The electrical devices of a small wall box are mounted on a bench and then put in as a unit. This plate carries them, about 1.2 kg, and takes the hand pushes on switch and fuses.

Positions from the middle of the box, right and up:
- four M6 studs at ±96, ±68; nuts on them hold the plate's rear face 4 mm in front of the steel back
- a device rail from -123 to 91, fixed by M4 screws at (-99, 6) and (67, 6)
- an insulator fixed by M4 screws at (101, 51) and (101, -41)
- wall screws with 22 mm washers at ±95, ±100, fitted later from the front

All M4 screws end 5 mm behind the plate's front face. Plate and rail together must pass an opening 240 wide and 210 high. The plate must be earthed through its fixings. 4,000 a year, dry inside the box.

I use 1.5 mm DC01, turret punched, because every feature is a hole, a notch or a small form. It is powder coated with threads and earth points bare.

The plate is 222 x 170 mm. Its right edge is at 111 mm and the rail starts at -123 mm, so the unit is 234 mm wide and passes the opening. Corner notches of 30 x 10 mm widen the room round the wall screws.

An M4 thread in 1.5 mm sheet has only two turns. Each of the four screw holes is therefore drawn into a collar 1.5 mm long at the back, which gives 3 mm, or four turns. The collars leave 2.5 mm to the box's back, and the screw ends 0.5 mm. These screws need no loose nuts behind the plate.

The stud holes are 7 mm, for scatter in the stud welding. Four spare 5 mm holes are punched at ±92, ±45.

The part in build123d (millimetres):

```python
"""Mounting plate."""

from math import radians, tan
from build123d import *

PLATE, PLATE_SIZE, PLATE_NOTCH = 1.5, (222, 170), (30, 10)
STUD_HOLE = 7
STUD_PITCH = (192, 136)
SPARE_HOLE, SPARE_PITCH = 5, (184, 90)
SCREW = 4
COLLAR = 1.5
RAIL_U = -16
RAIL_V = 6
RAIL_SCREWS = 166
BAR_U, BAR_V = 101, 5
BASE_SCREWS = 92
STUDS = [(a * STUD_PITCH[0] / 2, b * STUD_PITCH[1] / 2) for a in (-1, 1) for b in (-1, 1)]
RAIL_FIXINGS = [(RAIL_U + s * RAIL_SCREWS / 2, RAIL_V) for s in (-1, 1)]
BAR_FIXINGS = [(BAR_U, BAR_V + s * BASE_SCREWS / 2) for s in (-1, 1)]
UP = (Align.CENTER, Align.CENTER, Align.MIN)
CUT = Mode.SUBTRACT


def block(length, width, z0, z1, at=((0, 0),), mode=Mode.ADD, taper=0, corner=0):
    """Rectangles, extruded from z0 to z1 in the part being built; a taper narrows them."""
    with BuildSketch(Plane((0, 0, z0), (1, 0, 0), (0, 0, z1 - z0))) as plan:
        RectangleRounded(length, width, corner) if corner else Rectangle(length, width)
    solid = extrude(plan.sketch, abs(z1 - z0), taper=taper, mode=Mode.PRIVATE)
    with Locations(*at):
        add(solid, mode=mode)


def disc(diameter, z0, z1, at=((0, 0),), mode=Mode.ADD, taper=0):
    """Round bosses or holes, likewise."""
    radius, height = diameter / 2, abs(z1 - z0)
    with Locations(*at), Locations(Plane((0, 0, z0), (1, 0, 0), (0, 0, z1 - z0))):
        if taper:
            Cone(radius, radius - height * tan(radians(taper)), height, align=UP, mode=mode)
        else:
            Cylinder(radius, height, align=UP, mode=mode)


with BuildPart() as plate:
    block(*PLATE_SIZE, -PLATE, 0)
    block(2 * PLATE_NOTCH[0], 2 * PLATE_NOTCH[1], -PLATE, 0, GridLocations(*PLATE_SIZE, 2, 2), CUT)
    disc(STUD_HOLE, -PLATE, 0, STUDS, CUT)
    disc(SPARE_HOLE, -PLATE, 0, GridLocations(*SPARE_PITCH, 2, 2), CUT)
    disc(SCREW + PLATE, -PLATE - COLLAR, 0, RAIL_FIXINGS + BAR_FIXINGS)
    disc(SCREW, -PLATE - COLLAR, 0, RAIL_FIXINGS + BAR_FIXINGS, CUT)

result = plate.part
```
